This is the turning inner half of a field rover's wheel, which runs on a fixed axle and carries a foam-filled tyre too stiff to be levered over a flange. Measured outward from the inner face of the axle's flange (138 mm in diameter, 14 mm thick), two bearings 125 mm outside and 13 mm wide start at 36 and 83 mm, a shaft seal 130 mm outside fills 20 to 32 mm, the tyre's beads seat on 152 mm between flanges at 42 and 118 mm, and a separate driven cover meets this piece at 104 mm. It takes 590 N of wheel load, the same again sideways at a 180 mm radius, and 151 N m, in mud and water; 12 a year.

The tyre must slide on from the side, so this piece has only the inner rim flange, 180 mm in diameter. The outer flange belongs to the cover. The 152 mm seat is knurled, because the tyre takes its torque by grip.

It is turned from thick 6061 tube at both ends and anodised. Bearing seats are 124.95 mm, a press fit, since the outer rings turn under the load. A 120 mm waist between them gives each bearing a shoulder. The side load puts 590 x 180 / 47 = 2.3 kN on each bearing, so I keep a full 13.5 mm wall over the seats.

Eight M5 threads on a 138.5 mm circle hold the cover. They run down the middle of that wall, with about 4.3 mm of metal on either side.

Inward, a thin skirt with a 140 mm bore reaches over the axle's flange with 1 mm of gap. It throws off mud before it reaches the seal.

The part in FreeCAD (millimetres):

```python
"""Hub shell. The rim's inner part, which turns on the spindle; its bead seat is knurled."""

import math
import FreeCAD as App
import Part
from FreeCAD import Vector

PITCH = {3: 0.5, 4: 0.7, 5: 0.8, 6: 1, 8: 1.25, 10: 1.5}
BEAD_LEAD = 2
FLANGE_D = 138
FLANGE_T = 14
SEAL_OD = 130
SEAL_W = 12
SEAL_Z = 20
SKIRT_Z, SKIRT_GAP = 3, 1  # the hub's skirt reaches over the spindle's flange, as a labyrinth before the seal
BEARING_OD = 125
BEARING_W = 13
BEARING_Z = (36, 83)
SHELL_END = 104
RIM_SEAT = 152
RIM_LIP = 180
RIM_LIP_T = 5
RIM_Z0 = 42
SHELL_SKIRT = 146
SHELL_WAIST = 120
RING_PCD = 138.5
RING_SCREWS = 8


def ring_of(pcd, angles):
    """Places on a bolt circle."""
    return [(pcd / 2 * math.cos(math.radians(a)), pcd / 2 * math.sin(math.radians(a))) for a in angles]


def broken(outline):
    """(diameter, z) corners as points on the XZ plane; a third number is that corner's chamfer."""
    corners, points = [Vector(c[0] / 2, 0, c[1]) for c in outline], []
    for k, (row, here) in enumerate(zip(outline, corners)):
        if len(row) > 2:
            for way in (-1, 1):
                side = corners[(k + way) % len(corners)] - here
                points.append(here + side * (row[2] / side.Length))
        else:
            points.append(here)
    return points


def half_section(outline):
    """The face that a turned piece is revolved from."""
    points = broken(outline)
    return Part.Face(Part.makePolygon(points + points[:1]))


def tapped(at, along, d, depth):
    """A blind hole: its thread to that depth, then three pitches of core hole and the drill's point."""
    core, end = d - PITCH[d], depth + 3 * PITCH[d]
    section = half_section([(0, 0), (d, 0), (d, depth), (core, depth), (core, end), (0, end + 0.3 * core)])
    hole = section.revolve(Vector(0, 0, 0), Vector(0, 0, 1), 360)
    return hole.transformed(App.Placement(at, App.Rotation(Vector(0, 0, 1), along)).toMatrix())


RING_BOLTS = ring_of(RING_PCD, [(k + 0.5) * 360 / RING_SCREWS for k in range(RING_SCREWS)])
SHELL_SEAT = BEARING_OD - 0.05  # P7: the outer rings turn under the load, and the shell grows as it warms
SKIRT_BORE, SKIRT_FLOOR = FLANGE_D + 2 * SKIRT_GAP, FLANGE_T + SKIRT_GAP
SHELL_SECTION = [
    (SKIRT_BORE, SKIRT_Z, 0.5), (SHELL_SKIRT, SKIRT_Z, 1), (SHELL_SKIRT, RIM_Z0 - RIM_LIP_T), (RIM_LIP, RIM_Z0 - RIM_LIP_T, 1.5), (RIM_LIP, RIM_Z0, 1.5), (RIM_SEAT, RIM_Z0), (RIM_SEAT, SHELL_END, BEAD_LEAD),
    (SHELL_SEAT, SHELL_END, 0.5), (SHELL_SEAT, BEARING_Z[1]), (SHELL_WAIST, BEARING_Z[1]), (SHELL_WAIST, BEARING_Z[0] + BEARING_W), (SHELL_SEAT, BEARING_Z[0] + BEARING_W),
    (SHELL_SEAT, SEAL_Z + SEAL_W, 0.5), (SEAL_OD, SEAL_Z + SEAL_W), (SEAL_OD, SKIRT_FLOOR, 0.5), (SKIRT_BORE, SKIRT_FLOOR)]

shell = half_section(SHELL_SECTION).revolve(Vector(0, 0, 0), Vector(0, 0, 1), 360)
shell = shell.cut([tapped(Vector(x, y, SHELL_END), Vector(0, 0, -1), 5, 13) for x, y in RING_BOLTS])

result = shell
Part.show(result)
```
